- Job: take power from the front end of an engine's water pump shaft to the 24 V charging alternator, by V-belt.
- The shaft is gear-driven at 2,700 rpm. The charger's pulley is 80 mm across and should turn at about 4,200 rpm.
- Shaft: 20 mm across, stepping up to 25 mm at a shoulder, which is the datum. It has a keyway for a 6 × 6 × 18 mm key and an M8 thread in its end, 23.5 mm ahead of the shoulder. A washer 30 mm across goes under the bolt.
- Belt: 13 × 8 mm, its middle 12 mm ahead of the shoulder.
- Load: the charger gives 28 V × 35 A = 980 W. At an assumed 55% efficiency that takes 1,780 W, or 6.3 N m at this shaft.
- Room: a bolt head beside the pulley limits its radius to 64 mm.
- Open to drips. 50 a year.

The speeds ask for 80 × 4,200 / 2,700 = 124 mm across, which passes the neighbouring bolt head with 2 mm to spare.

The groove is 13 mm wide at the rim, with flanks at 38°, and 12 mm deep. An 8 mm belt leaves 4 mm free below it, so it wedges on the flanks and never rides on the floor.

The pulley is 24 mm wide, which puts the groove in the belt's plane. It also stands 0.5 mm past the shaft's end, so the washer clamps the pulley against the shoulder and not the shaft.

The key passes 6.3 N m / 0.010 m = 630 N. On 12 × 2.5 mm of flank that is 21 MPa, which cast iron takes easily.

At 50 a year it is turned from continuous-cast bar, which needs no pattern. It weighs only about 1.8 kg, so it stays solid. Groove and bore are cut in one chucking to run true, and the keyway is broached.

The model, in build123d:

```python
"""Pump pulley. x runs ahead along the shaft's axis; the shaft's shoulder is at x = 1298."""

import math
from collections import namedtuple
from build123d import *

Key = namedtuple("Key", "w h length shaft hub")  # DIN 6885 A, with the depths of both keyways
PULLEY_KEY = Key(6, 6, 18, 3.5, 2.8)
PUMP_PULLEY_R = 62
V_BELT_X = 1310
V_BELT_W = 13
PX = (1, 0, 0)
PY = (0, 1, 0)
PZ = (0, 0, 1)
ACROSS = {"X": (Plane.YZ, Vector(PX)), "Y": (Plane.XZ, Vector(PY)), "Z": (Plane.XY, Vector(PZ))}
CUT = Mode.SUBTRACT


def rounded_edges(points, radii, closed):
    """Lines through the points, with an arc at each corner that has a radius."""
    corners = []
    for k, (p, r) in enumerate(zip(points, radii)):
        if not r:
            corners.append((p, None, p))
            continue
        a, b = (points[k - 1] - p).normalized(), (points[(k + 1) % len(points)] - p).normalized()
        half = math.acos(a.dot(b)) / 2
        corners.append((p + a * (r / math.tan(half)), p + (a + b).normalized() * (r / math.sin(half) - r), p + b * (r / math.tan(half))))
    edges = []
    for k, (start, middle, end) in enumerate(corners):
        if middle is not None:
            edges.append(Edge.make_three_point_arc(start, middle, end))
        after = corners[(k + 1) % len(corners)][0]
        if (closed or k + 1 < len(corners)) and (after - end).length > 1e-6:
            edges.append(Edge.make_line(end, after))
    return edges


def outline(*corners):
    """A closed outline through (u, v) or (u, v, corner radius)."""
    return Face(Wire(rounded_edges([Vector(*c[:2]) for c in corners], [c[2] if len(c) > 2 else 0 for c in corners], True)))


def rect(u0, u1, v0, v1, r=0):
    return outline((u0, v0, r), (u1, v0, r), (u1, v1, r), (u0, v1, r))


def pad(axis, start, end, *faces, mode=Mode.ADD):
    """Extrudes outlines along an axis, from start to end."""
    plane, way = ACROSS[axis]
    extrude([face.moved(Location(way * start) * plane.location) for face in faces], amount=end - start, dir=way, mode=mode)


def pocket(axis, start, end, *faces):
    pad(axis, start, end, *faces, mode=CUT)


def turned(axis, *profile, at=(0, 0), mode=Mode.ADD):
    """Revolves a profile of (place along the axis, radius[, corner radius]) about a line through at."""
    plane, way = ACROSS[axis]
    origin = plane.from_local_coords(at)
    section = outline(*profile).moved(Plane(origin, x_dir=way, z_dir=way.cross(plane.x_dir)).location)
    revolve(section, Axis(origin, way), mode=mode)


def seat(axis, mouth, end, d, lead=1, at=(0, 0), through=False):
    """A bore with a lead-in at its mouth, or at both ends."""
    r, inward = d / 2, math.copysign(lead, end - mouth)
    far = [(end - inward, r), (end, r + lead)] if through else [(end, r)]
    turned(axis, (mouth, 0), (mouth, r + lead), (mouth + inward, r), *far, (end, 0), at=at, mode=CUT)


def keyway(key, start, end, d):
    """The keyway through the top of a bore along x."""
    pocket("X", start, end, rect(-key.w / 2, key.w / 2, 0, d / 2 + key.hub))


PUMP_PULLEY_BORE = 20
PUMP_PULLEY_X = (V_BELT_X - 12, V_BELT_X + 12)


def v_groove(r, depth=12):
    """Corners of an A-section groove, 38 degrees, in a rim of radius r."""
    floor = V_BELT_W / 2 - depth * math.tan(math.radians(19))
    return (V_BELT_X - V_BELT_W / 2, r), (V_BELT_X - floor, r - depth), (V_BELT_X + floor, r - depth), (V_BELT_X + V_BELT_W / 2, r)


x0, x1, r = *PUMP_PULLEY_X, PUMP_PULLEY_R
with BuildPart() as part:
    turned("X", (x0, 0), (x0, r), *v_groove(r), (x1, r), (x1, 0))
    seat("X", x0, x1, PUMP_PULLEY_BORE, 0.5)
    keyway(PULLEY_KEY, x0, x1, PUMP_PULLEY_BORE)

result = part.part
```
